Two rear corner posts carry the stacked chambers of a wafer rinser dryer. Heights count from the top of the base frame, on which the post stands.

- Top end: 1,644 mm, closed by a cap.
- 25 mm square rails meet the inner face with their tops at 552, 697 and 1,251, and the front face at 712, 1,251 and 1,644.
- M5 screws, on each face's centreline: side panel, outer face, 67, 357 and 647; spacer box, inner face, 1,142 and 1,202; back panel, rear face, 47, 337 and 627.
- Cable mounts, 19 mm square, are stuck on the rear face.

Between shroud and side panel there are 26 mm. Each post carries about 30 kg. A 150 N push at the upper door, shared by four posts, bends it over the 687 mm below the lowest front-to-back rail. Water and dilute peroxide may splash it. We need 300 a year.

The post has to carry little, but it must offer flat faces for rails, panels and cables within 26 mm. A 25 mm square tube of 304 does that. It is sawn to 1,644 mm, tapped in a jig and TIG-welded into the frame; 304 stands the splashes.

The push gives 150 / 4 × 687 / 2 = 12,900 N mm. On a section modulus of about 1,650 mm³ that is 8 MPa, so strength does not set the wall. The threads do: 3 mm gives an M5 screw nearly four turns, and no nut has to be held inside a closed tube.

The five holes for side panel and spacer go through both side walls. The side panel lies outside and the spacer inside, so one drilling pattern serves both corners. The three holes for the back panel pierce the rear wall only.

The corners have a 3 mm radius, which leaves 19 mm flat, just enough for the cable mounts.

CAD program (CadQuery, mm):

```python
"""Rear upright."""

import cadquery as cq

TUBE = 25
TUBE_WALL = 3
CAP_T = 2
POST_TOP = 1779
CASTOR_H, CASTOR_PAD = 100, (84, 76, 8)
BASE_TOP = CASTOR_H + CASTOR_PAD[2] + TUBE
SIDE_SCREW_Z, BACK_SCREW_Z, SPACER_SCREW_Z = (200, 490, 780), (180, 470, 760), (1275, 1335)


def box_tube(w, length):
    bore = cq.Workplane("XY").rect(w - 2 * TUBE_WALL, TUBE - 2 * TUBE_WALL).extrude(length)
    return cq.Workplane("XY").rect(w, TUBE).extrude(length).edges("|Z").fillet(TUBE_WALL).cut(bore)


side_holes = (
    cq.Workplane("YZ", origin=(-TUBE / 2, 0, 0))
    .pushPoints([(0, z - BASE_TOP) for z in SIDE_SCREW_Z + SPACER_SCREW_Z])
    .circle(5 / 2)
    .extrude(TUBE)
)
back_holes = (
    cq.Workplane("XZ", origin=(0, TUBE / 2, 0))
    .pushPoints([(0, z - BASE_TOP) for z in BACK_SCREW_Z])
    .circle(5 / 2)
    .extrude(TUBE_WALL)
)

tube = box_tube(TUBE, POST_TOP - CAP_T - BASE_TOP).cut(side_holes).cut(back_holes)

result = tube
```
